This link hangs from a pool robot's upper shell and carries the hand lever that pulls the lower body up to it.

Datum: middle of the upper pin; X along it, mm. Both pins are 3 diameter and fixed in the link; the lower is 34 below. The upper turns in lugs whose inner faces are at X ±27.4. The lever, 47.2 wide, turns on the lower and must not fold past 90°. It has ears behind the link out to X ±26.6; when shut, they lie 4.6 to 8.6 inside the lower pin, their undersides 4.3 above it.

A hook 38 wide passes through, its top 14 below the upper pin when shut. Shell pads at X ±21.7, facing inward 2.5 outside the pin and from 11.5 above it, should stop the link upright. Upright ridges, 9.2 inside the pin and reaching in to X ±26.4 at 11 above it, should hold it open once it has swung past 40°.

Pull: 125 N at worst. Pool water; 40,000 a year.

Apart from the pull, the link needs a stop and a detent, and acetal lets me mould both into it as springs and faces.

Two legs, 3 mm thick and 54 mm apart outside, carry the pins in 2.9 mm press holes. Each leg takes half the 125 N; beside a hole, 17 mm² is left, so the stress is under 4 MPa. A 2.5 mm plate joins the legs and ends 11 mm below the upper pin, clear of the hook.

Above the pin stand two pairs of fingers. The stiff horns, 2.6 mm thick, meet the shell's pads. The tails are 1.6 mm thick and carry pips out to X ±26.9. A pip gives way by 0.5 mm over 9.8 mm of tail, a strain of about 1.3%, and snaps behind its ridge. Toes below the lower pin stop the lever.

The part in build123d (millimetres):

```python
"""Latch link. The middle of the upper pin, the brief's datum, is at (0, 186.5, 138) here; Y points out of the robot's side, Z up."""

import math
from build123d import *

LINK_PIN = (186.5, 138)
LEVER_PIN = (186.5, 104)
PIN_GRIP = 0.05
LATCH_PIN = 3
LINK_HALF = 27
HOOK_W = 38
LEG_R, LEG_T = 4.3, 3
HORN_X, HORN_T, HORN_TOP, HORN_STOP = 21.7, 2.6, 15, (2.5, 11.5)   # from the link's pin
TAIL_T, TAIL_ROOT, TAIL_TOP = 1.6, 4.5, 16.5  # from the link's pin
PIP_UP = 14.3
PIP_X = 26.9
EAR_BACK = 8.6
SIDES = (1, -1)


def tan(angle):
    return math.tan(math.radians(angle))


def outline(points):
    """A face through the points; a point with a third entry is the middle of an arc."""
    with BuildSketch() as face:
        with BuildLine():
            ring = [*points, points[0]]
            for k, point in enumerate(points):
                if len(point) == 3:
                    continue
                if len(ring[k + 1]) == 3:
                    ThreePointArc(point, ring[k + 1][:2], ring[k + 2])
                else:
                    Line(point, ring[k + 1])
        make_face()
    return face.sketch


def turned(points, axis="Z"):
    """A body of revolution from (radius, height) points; its seam lies on -Y or below."""
    plane, about = {"Z": (Plane((0, 0, 0), (0, -1, 0), (-1, 0, 0)), Axis.Z), "X": (Plane((0, 0, 0), (0, -1, 0), (0, 0, 1)), Axis.X),
                    "Y": (Plane((0, 0, 0), (0, 0, -1), (1, 0, 0)), Axis.Y)}[axis]
    with BuildPart() as body:
        revolve(plane * outline(points), about)
    return body.part


def prism(points, axis, start, end):
    """An outline drawn along an axis: (y, z) along X, (x, z) along Y, (x, y) along Z."""
    plane = {"X": Plane.YZ.offset(start), "Y": Plane.XZ.offset(-start), "Z": Plane.XY.offset(start)}[axis]
    with BuildPart() as body:
        extrude(plane * outline(points), end - start, dir=getattr(Axis, axis).direction)
    return body.part


def post(d, start, end, draft=0.6, axis="Z"):
    """A round boss or pin, d across at start, that narrows toward end."""
    return turned([(0, start), (d / 2, start), (d / 2 - abs(end - start) * tan(draft), end), (0, end)], axis)


def link_top():
    """Over the link's upper pin: a horn that stops the link upright, and a spring tail whose pip holds the latch open."""
    (stop_y, stop_z), inner, start = HORN_STOP, LINK_HALF - LEG_T, HORN_X - HORN_T / 2
    horn = [(-LEG_R, 0), (5, 0), (5, TAIL_ROOT), (stop_y + 0.04, stop_z - 0.5), (stop_y, HORN_TOP), (0, HORN_TOP), (-LEG_R + 0.3, TAIL_ROOT)]
    boss = [(3, -LEG_R - 0.05), (0, -LEG_R), (-LEG_R, 0, "arc"), (0, LEG_R), (3, LEG_R + 0.05)]
    tail = [(-3.5, 0), (3.5, 0), (3.5, TAIL_ROOT), (2.1, TAIL_TOP), (-2.1, TAIL_TOP), (-3.5, TAIL_ROOT)]
    with BuildPart() as top:
        add([prism(boss, "X", start, inner), prism(horn, "X", start, start + HORN_T), prism(tail, "X", inner, inner + TAIL_T)])
        add(Pos(0, 0, PIP_UP) * post(4, inner + TAIL_T, PIP_X, 48, "X"))
    return Pos(0, *LINK_PIN) * top.part


(y, top), (_, low) = LINK_PIN, LEVER_PIN
toe = [(y - LEG_R, low - EAR_BACK), (y - 2, low - EAR_BACK - 0.1)]   # stops the lever at 90 degrees
leg = [(y - LEG_R, top), *toe, (y + 1.5, low - 4), (y + 3.5, low - 2.5, "arc"), (y + LEG_R, low), (y + 5, top - 8), (y + 5, top + TAIL_ROOT), (y, top + TAIL_ROOT), (y - 3, top + 3.1, "arc")]
plate = [(LINK_HALF - 1, top + TAIL_ROOT), (LINK_HALF - 1, top - 8), (HOOK_W / 2, top - 8), (HOOK_W / 2, top - 11)]
with BuildPart() as link:
    add([prism(leg, "X", s * (LINK_HALF - LEG_T), s * LINK_HALF) for s in SIDES])
    add(prism([*plate, *[(-x, z) for x, z in reversed(plate)]], "Y", y + 2.5, y + 5))
    add([link_top(), link_top().mirror(Plane.YZ)])
    add([Pos(0, y, z) * post(LATCH_PIN - 2 * PIN_GRIP, -40, 40, 0, "X") for z in (top, low)], mode=Mode.SUBTRACT)

result = link.part
```
